Under a 480 kg robot station, each levelling foot needs a firm thread. The foot has an M16 stud, 60 mm long, and its hexagon ends 18 mm above the floor; an 8 mm lock nut goes above that. The base is steel box section with a 5 mm wall, its lowest underside 47 mm above the floor and flat over a width of 60 mm. A 20 mm hole in that wall lets the stud pass up into the tube. If the station rocks onto two feet with a technician aboard, one foot takes 2.8 kN, with 0.3 kN sideways as the arm swings. The yearly need is 1,200.

The tube's wall would give an M16 thread only two and a half turns, so the thread needs its own block. The height is tight: 47 − 18 − 8 leaves 21 mm. I take 20 mm plate, which gives ten turns of thread and leaves 1 mm for the nut.

The pad is 50 mm square, so it stays on the 60 mm flat with 5 mm each side for a weld. S235 suits that weld. The outline is laser cut with corners of 6 mm radius, so the weld can run round without stopping at a point. The M16 hole is tapped right through, in line with the hole in the tube. At its lowest setting the stud stands 31 mm above the pad, so a foot can be turned out by as much before it loses thread.

The part in CadQuery (millimetres):

```python
"""Foot pad. z = 0 is its underside, 27 mm above the floor under the lowest tube; the face at z = 20 lies against the tube."""

import cadquery as cq

PAD, PAD_T = 50, 20

result = (
    cq.Workplane("XY")
    .box(PAD, PAD, PAD_T, centered=(True, True, False))
    .edges("|Z")
    .fillet(6)
    .faces(">Z")
    .workplane(origin=(0, 0, PAD_T))
    .hole(16)
)
```
